A fixed idler axle is clamped between two slotted aluminium brackets. This piece joins each axle end to its bracket and passes on the bolt's force. Datum: the bracket's inner face, on the axle's axis.

- Axle: stainless, 24.8 mm diameter, ending 11 mm from the datum, with a 1 mm chamfer and an M10 thread in its end.
- The M10 bolt comes through the bracket and pulls with 20 kN.
- The bracket's slot is 16.4 mm wide and runs fore and aft.
- A tongue 16 mm wide reaches 2.5 mm past the datum through that slot, and must stop this piece from turning.
- The wheel hub turns on the axle; its end face is 55.5 mm from the datum and may not rub hard.
- The piece must stay on the axle in handling, yet come off for service.
- Sea water; 48 a year.

The bolt's 20 kN must not crush the edges of the slot. A 38 mm face leaves 489 mm² beside the slot after its chamfer, so the bracket sees 41 MPa. The axle's end alone would fall mostly into the slot.

The piece is therefore a cup, turned from 6061-T6 and hard anodised. Its 11 mm floor fills the gap between axle and bracket. A milled slot, 16.1 mm wide and 3 mm deep, takes the tongue and leaves 8 mm of floor under it.

The bore grips the axle over 20 mm with 0.04 mm of interference. The rest is 25 mm, so the cup slides on easily before it has to be pressed.

At 55.1 mm long it leaves 0.4 mm between itself and the hub. The middle is turned down to 31 mm between two 12 mm rims, which give a puller something to hold.

CAD program (OpenSCAD, mm):

```openscad
// Outer spacer. Its origin is the middle of the end that faces the hub; z runs toward the bracket, whose inner face, the datum, lies at z = 55.1.

$fn = 96;
eps = 0.01;

LEAD_IN = 1;
M10_HOLE = 10.5;
RAIL_U = 116;
RAIL_W = 25;
FRAME_U = RAIL_U + RAIL_W / 2;
IDLER_U = 52;
IDLER_T = 20;
IDLER_AXLE_D = 25;
BUSH_PLAY = 0.2;  // the axle is turned 0.2 under its nominal 25
IDLER_HUB_U = IDLER_U + IDLER_T + 1;
// a cup on each axle end spreads the bolt's 20 kN: 62 MPa on the axle, 41 on the bracket
SPACER_D = 38;
SPACER_WAIST_D = 31;
SPACER_RIM = 12;
SPACER_FLOOR = 11;
SPACER_PLAY = 0.4;
SPACER_CHAMFER = 0.5;
// pressed home; a puller draws it off by its waist
SPACER_SEAT_D = IDLER_AXLE_D - BUSH_PLAY - 0.04;
SPACER_SEAT_L = 20;
OUTER_SPACER_U = IDLER_HUB_U + SPACER_PLAY;
SPACER_SLOT_W = 16.1;
SPACER_SLOT_DEPTH = 3;

OUTER_SPACER_L = FRAME_U - OUTER_SPACER_U;

length = OUTER_SPACER_L;
floor_z = OUTER_SPACER_L - SPACER_FLOOR;
seat = floor_z - SPACER_SEAT_L;

module half_section() {
    polygon([
        [IDLER_AXLE_D / 2, 0],
        [SPACER_D / 2 - SPACER_CHAMFER, 0],
        [SPACER_D / 2, SPACER_CHAMFER],
        [SPACER_D / 2, SPACER_RIM],
        [SPACER_WAIST_D / 2, SPACER_RIM],
        [SPACER_WAIST_D / 2, length - SPACER_RIM],
        [SPACER_D / 2, length - SPACER_RIM],
        [SPACER_D / 2, length - SPACER_CHAMFER],
        [SPACER_D / 2 - SPACER_CHAMFER, length],
        [M10_HOLE / 2, length],
        [M10_HOLE / 2, floor_z],
        [SPACER_SEAT_D / 2, floor_z],
        [SPACER_SEAT_D / 2, seat],
        [IDLER_AXLE_D / 2, seat - LEAD_IN]
    ]);
}

module spacer() {
    difference() {
        rotate_extrude() half_section();
        translate([-SPACER_D / 2 - eps, -SPACER_SLOT_W / 2, length - SPACER_SLOT_DEPTH])
            cube([SPACER_D + 2 * eps, SPACER_SLOT_W, SPACER_SLOT_DEPTH + eps]);
    }
}

spacer();
```
